At a rover's nose an aluminium rail, 30 mm square, runs sideways in front of an 8 mm aluminium plate, and this piece is all that holds it. The datum is the piece's axis, which points straight ahead from the plate. The gap from plate to rail is 97 mm. The rail's inner end lies 18 mm to one side of the axis, and its free end 330 mm to the other. A junction box stands on the plate, with its rain hood 22 mm from the axis on the inner side; the plate's edge is 20 mm from the axis on the outer side. The rail carries a 0.1 kg receiver, but a branch or a hand may load its free end with 200 N in any direction. Outdoor use; three a year.

With the load 330 mm off the axis, the piece is mostly twisted or bent sideways, so a closed section suits it. I take 30 x 30 x 2 mm box section, as high as the rail it meets.

A push of 200 N straight back on the rail's end gives 66 Nm, or 34 MPa. The same force downward twists the section at 21 MPa and bends it at 11 MPa. Both leave room for 6061's loss of strength beside a weld.

Half the width is 15 mm. That leaves 7 mm to the junction box's hood, 5 mm of plate on the other side for the weld, and 3 mm at the rail's inner end.

It is sawn square to 97 mm and welded at both ends to plate and rail, which shuts it. A 4 mm hole in the middle of its underside lets the hot air out during welding and any water out later.

The part in build123d (millimetres):

```python
"""Rail stub."""

from build123d import *

VENT = 4  # in a tube that is welded shut
RAIL_L = 1650
ALU_WALL = 2
NOSE_PLATE_T = 8
NOSE_RAIL = 30
NOSE_RAIL_Y = 945
Y = Vector(0, 1, 0)
Z = Vector(0, 0, 1)
BASE = (Align.CENTER, Align.CENTER, Align.MIN)
CUT = Mode.SUBTRACT


def boss(d, length, way, *starts, mode=Mode.ADD):
    """Round bosses that grow from the given points."""
    with Locations(*[Plane(start, z_dir=way) for start in starts]):
        Cylinder(d / 2, length, align=BASE, mode=mode)


def holes(d, depth, way, *mouths):
    boss(d, depth, way, *mouths, mode=CUT)


def box_section(plane, w, h, wall, r=0):
    with BuildSketch(plane) as section:
        if r:
            RectangleRounded(w, h, r)
            RectangleRounded(w - 2 * wall, h - 2 * wall, r - wall, mode=CUT)
        else:
            Rectangle(w, h)
            Rectangle(w - 2 * wall, h - 2 * wall, mode=CUT)
    return section.sketch


length = NOSE_RAIL_Y - NOSE_RAIL / 2 - RAIL_L / 2 - NOSE_PLATE_T
with BuildPart() as stub:
    extrude(box_section(Plane.XZ, NOSE_RAIL, NOSE_RAIL, ALU_WALL), length, Y)
    holes(VENT, ALU_WALL, Z, (0, length / 2, -NOSE_RAIL / 2))

result = stub.part
```
